- Covers the bare end of a robot's scrubbing deck, one at each end, so that knocks and feet don't meet the plate's edge.
- Datum: the deck's top, midway between two 5.5 mm holes that lie 200 mm apart, fore and aft.
- The deck's edge runs 72 mm outboard of the holes, from 130 mm ahead of the datum to 120 mm behind it. The plate is 4 mm thick.
- Below, an orbiting plate reaches 79 mm outboard; its top is 44 mm under the deck's top.
- A bumper roller touches walls 88 mm outboard; stay inside that line.
- Constant shaking at 2,200 rpm, water and detergent.
- 120 pieces a year.

A folded strip covers the edge with little weight on a shaking deck. It is laser-cut from 2 mm S235, bent and powder-coated, with two 5.5 mm holes for screws with lock nuts.

From its foot the sheet steps up 12 mm, runs outward and turns down over the deck's edge with an 8 mm inside radius. The skirt's outer face lies 79 mm from the holes, 9 mm inside the line of the bumper roller, so the roller meets a wall first. Its inner face stands 5 mm off the deck's edge. A hard knock on the skirt folds the sheet at its step: the skirt swings in and down until the strip's flat top rests on the deck's edge.

The skirt ends 25 mm below the deck's top, 19 mm over the orbiting plate. A hard knock needs that room: the flat top comes down 12 mm at the deck's edge, 46 mm out from the step, and by then the skirt's lower edge has dropped about 12 mm. About 7 mm then remain, and the deck's edge is still covered. A skirt that ended 40 mm below the deck's top would have only 4 mm, and such a knock would drive it into the orbiting plate.

It is 256 mm long and the same all along its length, so one piece turned round fits the other end.

CAD program (build123d, mm):

```python
"""Deck guard."""

from build123d import *

UP = (0, 0, 1)
SIDES = (-1, 1)
HUNG = (Align.CENTER, Align.CENTER, Align.MAX)
CLEAR = {3: 3.4, 4: 4.5, 5: 5.5, 6: 6.6, 8: 9}  # clearance holes
DECK_HALF = 345
GUARD_X = 273
GUARD_L = 256
GUARD_PITCH = 200


def pattern(size, centre=Location()):
    """Two or four places at the corners of a rectangle."""
    return [centre * Pos(x * size[0] / 2, y * size[1] / 2) for x in (SIDES if size[0] else (0,)) for y in (SIDES if size[1] else (0,))]


def outline(corners):
    """A face through corners (u, v) or (u, v, radius)."""
    face = Face(Wire.make_polygon([c[:2] for c in corners]))
    for u, v, radius in (c for c in corners if len(c) > 2 and c[2]):
        face = face.fillet_2d(radius, [face.vertices().sort_by_distance((u, v))[0]])
    return face if face.normal_at().Z > 0 else -face


def bent(corners, t):
    """The section of a sheet that lies left of the line through corners; the inside bend radius is t, or a corner's third number."""
    points = [Vector(c[:2]) for c in corners]
    lefts = [Vector(UP).cross((b - a).normalized()) for a, b in zip(points, points[1:])]
    line, other = [corners[0]], [tuple(points[0] + lefts[0] * t)[:2]]
    for corner, point, a, b in zip(corners[1:], points[1:], lefts, lefts[1:]):
        radius, outside = corner[2] if len(corner) > 2 else t, a.cross(b).Z > 0
        far = point + (a + b) * (t / (1 + a.dot(b)))
        line.append((point.X, point.Y, radius + t * outside))
        other.append((far.X, far.Y, radius + t * (not outside)))
    return outline([*line, corners[-1], tuple(points[-1] + lefts[-1] * t)[:2], *other[::-1]])


def holes(places, diameter, depth=None, above=0):
    """Drills down the z of each place: from above it to depth, or right through."""
    with Locations(*(place * Pos(0, 0, above if depth else 0) for place in places)):
        Cylinder(diameter / 2, depth + above if depth else 3000, align=HUNG if depth else Align.CENTER, mode=Mode.SUBTRACT)


with BuildPart() as guard:
    with BuildSketch(Plane.XZ):
        add(bent([(-11, 0), (14, 0), (26, 12), (DECK_HALF - GUARD_X + 5, 12, 8), (DECK_HALF - GUARD_X + 5, -25)], 2))  # the skirt stays clear of the orbiting plate when a knock folds the step
    extrude(amount=GUARD_L / 2, both=True)
    holes(pattern((0, GUARD_PITCH)), CLEAR[5])

result = guard.part
```
